A survey drone carries its downward camera on a removable belly door, and 40 doors are needed a year. Take the middle of the door's flat seat as datum. The belly recess is 132 mm long fore and aft and about 132 mm wide at the seat; the belly curves to 14 mm below it, and the door must continue that curve. Four M3 inserts in the pod stand at ±35 mm across and ±59 mm along. The camera, 90 mm square, comes through a 104 mm square opening and rests at seat level, with M3 threads on a 64 mm square and a 44 mm lens reaching 8.5 mm down. A glass disc, 50 × 1.5 mm, must close the view against light rain. The payload may reach 1.5 kg and see 10 g forward, or 147 N.

The door has to be outer skin and camera mount at once, so I make it a shallow dish, 131 mm long, which leaves a 0.5 mm seam at each end. The curved skin and the end walls are 1.6 mm thick.

Sintered PA12 suits the double curve and the many bosses at 40 a year without a mould. It is printed on end, then painted.

Eight 10 mm bosses rise to the seat plane. Four take the door's screws and four the camera's, so no screw clamps bare skin. Two 2 mm ribs run fore and aft through the camera's bosses to the door's own, and help the skin to carry the payload between them. All heads sit in 6.4 mm wells, inside the belly line.

The lens has a 45 mm hole. A 50.2 mm recess from below leaves a ledge on which the glass is bonded, 1.5 mm clear of the lens.

CAD program (FreeCAD, mm):

```python
"""Camera door, drawn in its place on the pod: the middle of its flat seat is at (0, -62, -103), y runs aft and z up.

In the frame DOOR the seat's middle is the origin, and z runs down from it.
"""

import math
import FreeCAD as App
import Part
from FreeCAD import Vector

POD_SKIN = 1.6
SEAM = 0.5
PLAY = 0.2
POD = [(-477, 5, -58, -48, -53), (-473, 14, -66, -37, -53), (-462, 28, -76, -23, -53), (-425, 50, -89, -4, -52),
       (-375, 67, -98, 9, -51), (-280, 87, -108, 23, -49), (-185, 97, -114, 29, -47), (-85, 100, -117, 31, -45),
       (10, 92, -116, 25, -48), (105, 75, -110, 10, -53), (200, 52, -100, -11, -57), (294, 29, -89, -31, -60)]
POD_FULLNESS, NOSE_Y, NOSE_SOLID, COWL_Y = 2.3, POD[0][0], 8, POD[-1][0]
DOOR_Y = -62
DOOR_Z = -103
DOOR_L = 132
DOOR_SCREWS = (70, 118)
CAMERA_SCREWS = 64
LENS_D = 44
WINDOW_D = 50
WINDOW_Z = -114.5
SIDES = (1, -1)


def between(rows, at):
    """A table's sizes at a station, on curves that pass through its rows and never overshoot them."""
    k = min(max(sum(row[0] <= at for row in rows) - 1, 0), len(rows) - 2)
    step = rows[k + 1][0] - rows[k][0]
    t = (at - rows[k][0]) / step

    def slope(j, i):
        p, q = ((rows[n + 1][i] - rows[n][i]) / (rows[n + 1][0] - rows[n][0]) for n in (max(j - 1, 0), min(j, len(rows) - 2)))
        return 2 * p * q / (p + q) if p * q > 0 else 0

    return [(1 - t) ** 2 * ((1 + 2 * t) * rows[k][i] + t * step * slope(k, i))
            + t ** 2 * ((3 - 2 * t) * rows[k + 1][i] + (t - 1) * step * slope(k + 1, i)) for i in range(1, len(rows[0]))]


def spread(a, b, count):
    return [a + (b - a) * k / (count - 1) for k in range(count)]


def corners(width, length):
    return [(sx * width / 2, sy * length / 2) for sx in SIDES for sy in SIDES]


def block(x, y, z, at=App.Placement()):
    """A box between two values on each axis."""
    (x0, x1), (y0, y1), (z0, z1) = sorted(x), sorted(y), sorted(z)
    return Part.makeBox(x1 - x0, y1 - y0, z1 - z0, Vector(x0, y0, z0)).transformed(at.toMatrix())


def bar(start, way, d, length, at=App.Placement()):
    """A round bar from a point along a direction."""
    return Part.makeCylinder(d / 2, length, Vector(*start), Vector(*way)).transformed(at.toMatrix())


def pod_section(y, wall=0):
    here, fore, aft = (between(POD, y + step) for step in (0, -0.5, 0.5))
    half, low, top = (here[i] + way * wall * math.hypot(1, aft[i] - fore[i]) for i, way in enumerate((-1, 1, -1)))
    mid = here[3]
    power = 2 + (POD_FULLNESS - 2) * min(1, (COWL_Y - y) / 60)  # round at the pod's aft end

    def point(a):
        across, up = math.sin(a), -math.cos(a)
        r = (abs(across) ** power + abs(up) ** power) ** (-1 / power)
        return Vector(half * r * across, y, mid + r * up * (top - mid if up > 0 else mid - low))

    curve = Part.BSplineCurve()
    curve.interpolate(Points=[point(k * math.pi / 10) for k in range(20)], PeriodicFlag=True,
                      Parameters=[float(k) for k in range(21)])
    curve.setOrigin(11)  # the pod's seam runs along its top, clear of the door
    return Part.Wire([curve.toShape()])


def pod_body(wall=0):
    y0, y1 = (NOSE_Y + NOSE_SOLID, COWL_Y + 1) if wall else (NOSE_Y, COWL_Y)
    return Part.makeLoft([pod_section(y0 + (y1 - y0) * t ** 1.8, wall) for t in spread(0, 1, 24)], True, False, False, 8)


DOOR = App.Placement(Vector(0, DOOR_Y, DOOR_Z), App.Rotation(Vector(0, 1, 0), 180))
DOOR_SEAT = 3
CAMERA_SEAT = 4
CLEAR = {2: 2.4, 3: 3.4, 4: 4.5, 5: 5.3}


def screw_place(x, y, z):
    """A screw's frame on the door, with its x axis towards the nearer end of the door."""
    return DOOR * App.Placement(Vector(x, y, z), App.Rotation(Vector(0, 0, 1), math.copysign(90, y)))


def screw_well(at, size, head, reach=40):
    """A clearance hole under the plane z = 0, and a well for the head above it."""
    return [bar((0, 0, 1), (0, 0, -1), CLEAR[size], reach, at), bar((0, 0, 0), (0, 0, 1), head, reach, at)]


screws = [screw_place(x, y, DOOR_SEAT) for x, y in corners(*DOOR_SCREWS)]
screws += [screw_place(x, y, CAMERA_SEAT) for x, y in corners(CAMERA_SCREWS, CAMERA_SCREWS)]

room = block((-110, 110), (-DOOR_L / 2 + SEAM + POD_SKIN, DOOR_L / 2 - SEAM - POD_SKIN), (-1, 30), DOOR)
room = room.common(pod_body(POD_SKIN))
room = room.cut([bar((0, 0, -10), (0, 0, 1), 10, 40, at) for at in screws] + [bar((0, 0, -2), (0, 0, 1), WINDOW_D + 5, 30, DOOR)])
room = room.cut([block((x - 1, x + 1), (-DOOR_L, DOOR_L), (-2, 30), DOOR) for x in (-CAMERA_SCREWS / 2, CAMERA_SCREWS / 2)])

door = block((-110, 110), (-DOOR_L / 2 + SEAM, DOOR_L / 2 - SEAM), (0, 30), DOOR)
door = door.common(pod_body())
door = door.cut(room)
door = door.cut([well for at in screws for well in screw_well(at, 3, 6.4)])
door = door.cut([bar((0, 0, -1), (0, 0, 1), LENS_D + 1, 30, DOOR),
                 bar((0, DOOR_Y, WINDOW_Z + 1.5), (0, 0, -1), WINDOW_D + PLAY, 10)])

result = door.removeSplitter()
Part.show(result)
```
